Two uprights of a child's chair stand 402 mm apart, and this rail ties them together behind the child's shoulders.

Requirements, measured from the rail's mid-length and the centre of its end sections:
- Each end bottoms in a pocket 18.1 × 56.5 mm, 12 mm deep, with 8 mm corners.
- An M6 × 40 countersunk bolt comes through each upright on the pocket's centre; its head is flush 226 mm from mid-length.
- A baby's back shell hangs on the rail. Its rear face has a 391 mm radius and lies, at the middle, 46 mm behind the front of the rail's ends. Its hooks are open 18.5 mm, and a catch springs in 28.5 mm below centre.
- Push from the child: 300 N backwards.
- No open hole deeper than 10 mm where a finger could go in.
- The joint is taken apart and remade by the owner.
- 5,000 a year.

Beech, routed from the solid: a bent rail could spring back and lose its fit on the shell. The curve leaves the grain by at most 27°, close to the ends. The ends themselves run straight into the pockets and stay unvarnished.

The section is 18 × 56 mm with 8 mm corners. With 300 N at mid-span, 300 × 402 / 4 = 30 N·m on 2,690 mm³, less the rounded corners, gives 11 MPa, low for beech.

Wood threads would wear when the owner remakes the joint, so each bolt runs into a steel barrel nut. Its 10 mm cross hole is 193 mm from the middle, where the bolt's tip passes right through the nut. The hole is bored from below and stops 10 mm above centre, 38 mm deep. A 30 mm nut fills it to within 8 mm of the mouth, inside the finger limit.

The part in OpenSCAD (millimetres):

```openscad
// Upper back rail.

$fn = 96;

INSIDE = 402;
SIDE = 25;
BACK_HOUSING = 12;
BACK_L = INSIDE + 2 * BACK_HOUSING;
BOLT_HOLE = 6.6;
NUT_D = 10;
BACK_NUT_X = 193;
LONG_NUT = [20, 10];  // length under and over the thread; the long one leaves no hole to trap a finger
BACK_H = 56;
BACK_T = 18;
BACK_R = 8;
// rails, shell and cushion curve round the child
DISH_ANGLE = 27;
DISH_R = 400;
DISH_END_R = 20;
OUTER = INSIDE / 2 + SIDE;
BACK_END = BACK_L / 2 - (DISH_R + DISH_END_R) * sin(DISH_ANGLE);
eps = 0.05;

module both_ends() {
    for (side = [0, 1]) mirror([side, 0, 0]) children();
}

// Both ends of a cross member or board along X: the bolt's hole, and the barrel nut's from below
module bolt_bores(below, nut, x, hole = NUT_D) {
    both_ends() {
        translate([x - NUT_D, 0, 0])
            rotate([0, 90, 0])
                cylinder(d = BOLT_HOLE, h = OUTER - x);
        translate([x, 0, -below])
            cylinder(d = hole, h = below + nut[1]);
    }
}

module back_section() {
    offset(r = BACK_R, $fn = 96)
        square([BACK_T - 2 * BACK_R, BACK_H - 2 * BACK_R], center = true);
}

// Cut from the solid in one arc for the child's back, with straight ends that sit in the uprights' mortises.
module lower_back_rail() {
    rise = 1 - cos(DISH_ANGLE);
    end_x = BACK_L / 2 - BACK_END;

    translate([0, (DISH_R + DISH_END_R) * rise - DISH_R, 0])
        rotate([0, 0, 90 - DISH_ANGLE])
            rotate_extrude(angle = 2 * DISH_ANGLE, $fn = 720)
                translate([DISH_R, 0]) back_section();

    both_ends() {
        translate([end_x, DISH_END_R, 0])
            rotate([0, 0, 270 - DISH_ANGLE - eps])
                rotate_extrude(angle = DISH_ANGLE + eps)
                    translate([DISH_END_R, 0]) back_section();
        translate([end_x - eps, 0, 0])
            rotate([90, 0, 90])
                linear_extrude(BACK_END + eps) back_section();
    }
}

difference() {
    lower_back_rail();
    bolt_bores(BACK_H, LONG_NUT, BACK_NUT_X);
}
```
